This is the left side plate of a robot's upper body. From the floor midway between the wheels (x forward, y left), it joins a post centred at x −132 whose outer face is at y 188, from 183 to 755 mm up. It carries the bin's front on a 6 mm pad at x 112, y 137, with the bin 260 mm up and 180 N on the pad in shocks. An 18 × 8 mm bar hangs under it at y 137 by M4 screws at x −30 and 85. It holds down a 2.5 mm head plate, underside at 757 mm, which drops on and slides back 8 mm. Covers screw to it at (x, z) −110/215, −110/335, −110/545, −110/732, −35/280, 8/545, 45/732, 22/276, 22/314 and 110/278. Their openings, from x −96 to about −63…−33 (z 356–530) and −28…−2 (z 560–710), stay clear. 2,000 a year.

Everything lies in one upright plane except the bin's support, so one 2 mm sheet of S235 with a single fold does it, laser-cut and then welded to the post.

The fold makes a level flange 188 mm long, its top 254 mm up, so the 6 mm pad meets the bin. In a shock 180 N acts 53 mm from the plate: 9.5 N m. Spread along the flange by the bar beneath, that is 76 MPa. Even 65 mm of flange alone would see 220 MPa, still under the 235 MPa yield.

A hook at the top edge, 8 mm in stem, nose and height, passes the head plate's slot and holds the plate with 0.5 mm of play after it slides back. The windows are cut 3 mm larger than the covers' openings. The covers hang from their top screws, so the holes at 732 mm and those of the small lower cover are round, and the rest are upright slots.

The model, in CadQuery:

```python
"""Left bearer."""

import math
import cadquery as cq

TAPPING_HOLE = 4
CLEAR = {3: 3.4, 4: 4.5, 5: 5.5}
STRUT_LEAN = 9.8
STRUT_FOOT_X = -12
SLOT_TOP = 246
WINDOW_REAR = -96
WINDOW_BAR = 70
WINDOW_ZS = ((560, 710), (356, 530))
CHEEK_TOPS = (345, 308)
COVER_FLOAT = 1.5
STRUT_HANG_Z = 732
STRUT_SCREWS = [(-110, 215), (-110, 335), (-110, 545), (-110, STRUT_HANG_Z), (-35, 280), (8, 545), (45, STRUT_HANG_Z)]
CHEEK_SCREWS = [(22, 276), (22, 314), (110, 278)]
PLATE_T = 3
DECK_PLATE_Z = 172
DECK_PLATE_TOP = DECK_PLATE_Z + PLATE_T
UPRIGHT_X = -132
FOOT_T = 8
FOOT_X = (-153, -82)
SIDE_T, SIDE_Y = 2, 190
BEARER_Z, BEARER_X, BEARER_EDGE = 252, (-64, 124), 126
RAIL_Y = 137
RAIL_SCREWS = (-30, 85)
TOP_Z = 757
TOP_T = 2.5
HOOK_X, HOOK, HOOK_PLAY = 40, 8, 0.5  # the hook on each bearer: its stem, its nose and its depth are all of one size
TOP_FACE = TOP_Z + TOP_T


def tan(degrees):
    return math.tan(math.radians(degrees))


def strut_edge(z):
    """The leaning front edge of a strut."""
    return STRUT_FOOT_X + (z - SLOT_TOP) * tan(STRUT_LEAN)


def window_points(z0, z1):
    return [(WINDOW_REAR, z0), (strut_edge(z0) - WINDOW_BAR, z0), (strut_edge(z1) - WINDOW_BAR, z1), (WINDOW_REAR, z1)]


UPRIGHT_FOOT = DECK_PLATE_TOP + FOOT_T


def side():
    """A workplane on the outside of the sheet, which extrudes inward."""
    return cq.Workplane("XZ", origin=(0, SIDE_Y, 0))


def make_left_bearer():
    """The plate inside a strut and its cheek; its flange carries the bin, and its hook holds the head down."""
    root, back, low, margin = BEARER_Z + 2 * SIDE_T, UPRIGHT_X - 6, UPRIGHT_FOOT + 6, 7
    hole, sliding = TAPPING_HOLE + 0.2, [spot for spot in STRUT_SCREWS if spot[1] < STRUT_HANG_Z]
    shoulder = CHEEK_TOPS[0] - 10
    points = [(back, low), (FOOT_X[1], low), (FOOT_X[1], root), (BEARER_X[1] + 6, root), (BEARER_X[1] + 6, CHEEK_TOPS[1] - 8), (strut_edge(shoulder) - margin, shoulder), (strut_edge(TOP_Z) - margin, TOP_Z)]
    stem, nose, throat = HOOK_X + HOOK, HOOK_X + 2 * HOOK, TOP_FACE + HOOK_PLAY
    points += [(stem, TOP_Z), (stem, throat), (nose, throat), (nose, throat + HOOK), (HOOK_X, throat + HOOK), (HOOK_X, TOP_Z), (back, TOP_Z)]
    radii = [2, 4, 8, 2, 6, 4, 2, 0, 0, 2, 2, 2, 0, 2]

    bearer = side().polyline(points).close().extrude(SIDE_T)
    for (x, z), radius in zip(points, radii):
        if radius:
            corner = cq.selectors.NearestToPointSelector((x, SIDE_Y - SIDE_T / 2, z))
            bearer = bearer.edges(corner).fillet(radius)

    for zs in WINDOW_ZS:
        window = side().polyline(window_points(*zs)).close().offset2D(3, "intersection").extrude(SIDE_T)
        bearer = bearer.cut(window.edges("|Y").fillet(13))

    fixed = [spot for spot in STRUT_SCREWS + CHEEK_SCREWS if spot not in sliding]
    bearer = bearer.cut(side().pushPoints(fixed).circle(hole / 2).extrude(SIDE_T))
    bearer = bearer.cut(side().pushPoints(sliding).slot2D(hole + 2 * COVER_FLOAT, hole, 90).extrude(SIDE_T))

    # the inside radius of the flange's bend is one thickness
    bend_y, slant = SIDE_Y - 2 * SIDE_T, math.sqrt(0.5)
    flange = (
        cq.Workplane("YZ", origin=(BEARER_X[0], 0, 0))
        .moveTo(BEARER_EDGE, BEARER_Z)
        .lineTo(bend_y, BEARER_Z)
        .threePointArc((bend_y + 2 * SIDE_T * slant, root - 2 * SIDE_T * slant), (SIDE_Y, root))
        .lineTo(SIDE_Y - SIDE_T, root)
        .threePointArc((bend_y + SIDE_T * slant, root - SIDE_T * slant), (bend_y, BEARER_Z + SIDE_T))
        .lineTo(BEARER_EDGE, BEARER_Z + SIDE_T)
        .close()
        .extrude(BEARER_X[1] - BEARER_X[0])
    )
    rail_holes = (
        cq.Workplane("XY", origin=(0, 0, BEARER_Z))
        .pushPoints([(x, RAIL_Y) for x in RAIL_SCREWS])
        .circle(CLEAR[4] / 2)
        .extrude(2 * SIDE_T)
    )
    return bearer.union(flange.cut(rail_holes))


result = make_left_bearer()
```
